At each side of a radio handset one part has two jobs: to tie the back plate to the face, and to hold the end of the circuit board between them. Take the plates' edge as x = 0, inward positive, and the table as z = 0. The 2.5 mm plates lie at z = 4 and z = 28.5, each with an edge slot 2.4 mm wide and 4.5 mm deep. The board, 1.6 mm thick with its top at z = 17.5, ends at x = 20.5. A battery below it begins at x = 38.5. A thumb pressing a stick puts 25 N on the board, in the worst case all at this end. The part slides in from outside by hand after the board is in place, and the palm rests on it. 40,000 a year.

I make it a deep comb of 2.5 mm MDF, laser-cut, that slides in level. Its jaws for the two plates are 2.4 mm high and start 4.5 mm in, where the plates' own slots end, so each joint locks both ways with 0.1 mm of grip.

The board's slot is deliberately loose: 1.8 mm high for 1.6 mm, and 0.1 mm short of the board's end, so the plates set the clip's position and the board isn't squeezed. The upper lip covers 2.9 mm of the board. The lower one runs to x = 30, 9.5 mm under it, which guides the board in and stays clear of the battery.

That lower arm fills the whole height down to the back plate, so it is 9.4 mm deep. Even all 25 N at its tip, 9.6 mm from the slot's end, gives 240 N·mm, 6.5 MPa. Outside, the edge bellies out 3.5 mm in a smooth arc for the palm.

CAD program (build123d, mm):

```python
"""Side clip. Reaches in between the plates and takes the end of the board. Drawn flat: inward is -x here, and y is the height from the table."""

from build123d import *

SHEET = 2.5                     # MDF, every wooden piece; set to each batch's measured thickness
GRIP = 0.1                      # open slots grip across the sheet's thickness, where MDF gives
MOUTH = 0.4
CLIP_OVER, PLATE_GAP = 4, 22
BACK_Z = CLIP_OVER
BACK_TOP = BACK_Z + SHEET
FACE_Z = BACK_TOP + PLATE_GAP
FACE_TOP = FACE_Z + SHEET
CLIP_TOP = FACE_TOP + CLIP_OVER
NOTCH, CLIP_IN, CLIP_OUT = 4.5, 8.3, 1      # from the plates' edge
SIDE_CLIP = (62.5, -18.5, 0)
SIDE_BULGE = 3.5
SIDE_REACH = 30
RADIO_TOP, RADIO_T = 17.5, 1.6
RADIO_Z = RADIO_TOP - RADIO_T
RADIO_HALF = 42
RADIO_PLAY = 0.1


def outline(corners):
    """A face through corners (x, y) or (x, y, radius)."""
    with BuildSketch(mode=Mode.PRIVATE) as sketch:
        with BuildLine():
            FilletPolyline([c[:2] for c in corners], radius=[c[2] if len(c) > 2 else 0 for c in corners], close=True)
        make_face()
    face = sketch.face()
    return face if face.normal_at().Z > 0 else -face


def jaw(z, mouth_low, mouth_high):
    """Corners of a slot that grips a plate lying at height z, from its upper lip to its lower one."""
    return [(-mouth_high, z + SHEET - GRIP / 2, MOUTH), (-NOTCH, z + SHEET - GRIP / 2), (-NOTCH, z + GRIP / 2), (-mouth_low, z + GRIP / 2, MOUTH)]


def board_jaw(seat, mouth_low, mouth_high):
    top = RADIO_TOP + 2 * RADIO_PLAY
    return [(-mouth_high, top, 0.3), (-seat, top), (-seat, RADIO_Z), (-mouth_low, RADIO_Z, 0.3)]


def clip(bulge, between):
    """Grips both plates from their edge, which lies at x = 0; between: its corners from the face down to the back."""
    upper, lower = (-between[0][0], -between[-1][0])
    with BuildPart() as part:
        with BuildSketch():
            add(outline([(CLIP_OUT, 0, 1.5), (CLIP_OUT, CLIP_TOP, 1.5), (-CLIP_IN, CLIP_TOP, 1.5), *jaw(FACE_Z, upper, CLIP_IN), *between[1:-1],
                         *jaw(BACK_Z, CLIP_IN, lower), (-CLIP_IN, 0, 1.5)]))
            with BuildLine():
                belly = ThreePointArc((CLIP_OUT, BACK_Z), (CLIP_OUT + bulge, CLIP_TOP / 2), (CLIP_OUT, FACE_TOP))
                Line(belly @ 1, belly @ 0)
            make_face()
        extrude(amount=SHEET)
    return part.part


seat = SIDE_CLIP[0] - RADIO_HALF - RADIO_PLAY
over = seat + 3

result = clip(SIDE_BULGE, [(-over, FACE_Z), *board_jaw(seat, SIDE_REACH, over), (-SIDE_REACH, BACK_TOP)])
```
